Each side of a carriage's roof sign needs a flat panel for painted lettering, at least 1600 x 400 mm clear. It drops into a steel frame whose opening is 1792 x 460 mm. Behind it stand five upright steel bars, 30 mm wide, at the middle and at 425 and 850 mm to each side. Each has M6 threads 170 mm above and below mid-height, 20 mm deep and shared with the panel on the other side, so a screw may use only half. Storm gusts load the panel with 3 kN, either way. It must come off from outside for repainting. Two a carriage makes 6 a year.

One piece of 9 mm plywood, 1788 x 456 mm, fits a standard 2440 x 1220 mm sheet and leaves 2 mm all round for paint and swelling. Its corners are rounded to 6 mm, because paint wears thin on sharp ones.

Between bars it spans 425 mm. A pressure of 3 kN over 0.82 m² bends it to about 6 MPa, which plywood takes easily. The thickness also has to hold the screw heads: the countersinks are 3.4 mm deep and leave 5.6 mm beneath. Under suction the ten screws share 3 kN, at most about 0.4 kN each.

Ten countersunk M6 holes match the threads. M6 x 16 screws then enter the bars by 7 mm, short of the half that belongs to the other panel. The heads finish flush and are painted over, and the panel comes off from outside with a hex key.

CAD program (OpenSCAD, mm):

```openscad
// Sign face.

$fn = 96;

M6 = 6;
CLEAR_M6 = 6.6;
SINK = 2.24;  // head of an ISO 10642 screw, in diameters
WELD_GAP = 0.05;  // between the sign's posts and the rings that join its frame to them, where they are welded
CUTTER_R = 6;  // the panel's outer corners
SIGN_POST_X = 1020;
SIGN_POST_D = 76.1;
SIGN_H = 620;
SIGN_TUBE = [80, 60, 3];
LOOP_D = 88.9;
LOOP_WALL = 6;
BATTEN_X = [-850, -425, 0, 425, 850];
FACE_T = 9;
FACE_ROOM = 2;
FACE_SCREW_Y = 170;
LOOP_SHIFT = (LOOP_D - SIGN_POST_D) / 2 - LOOP_WALL - WELD_GAP;
SIGN_L = 2 * (SIGN_POST_X + LOOP_SHIFT) - LOOP_D;

SIGN_OPENING = [SIGN_L - 2 * SIGN_TUBE[0], SIGN_H - 2 * SIGN_TUBE[0]];
FACE_SCREWS = [for (x = BATTEN_X, y = [-FACE_SCREW_Y, FACE_SCREW_Y]) [x, y]];

eps = 0.01;

module rounded_rect(size, r) {
    offset(r = r)
        square([size[0] - 2 * r, size[1] - 2 * r], center = true);
}

// Through hole with a 90 degree countersink, its head flush with z = 0
module csk_hole(d, head_d, depth) {
    r = d / 2;
    head_r = head_d / 2;
    rotate_extrude()
        polygon([
            [0, -depth - eps],
            [r, -depth - eps],
            [r, r - head_r],
            [head_r + eps, eps],
            [0, eps]
        ]);
}

module face() {
    difference() {
        translate([0, 0, -FACE_T])
            linear_extrude(height = FACE_T)
                rounded_rect([SIGN_OPENING[0] - 2 * FACE_ROOM, SIGN_OPENING[1] - 2 * FACE_ROOM], CUTTER_R);
        for (p = FACE_SCREWS)
            translate(p)
                csk_hole(CLEAR_M6, SINK * M6, FACE_T);
    }
}

face();
```
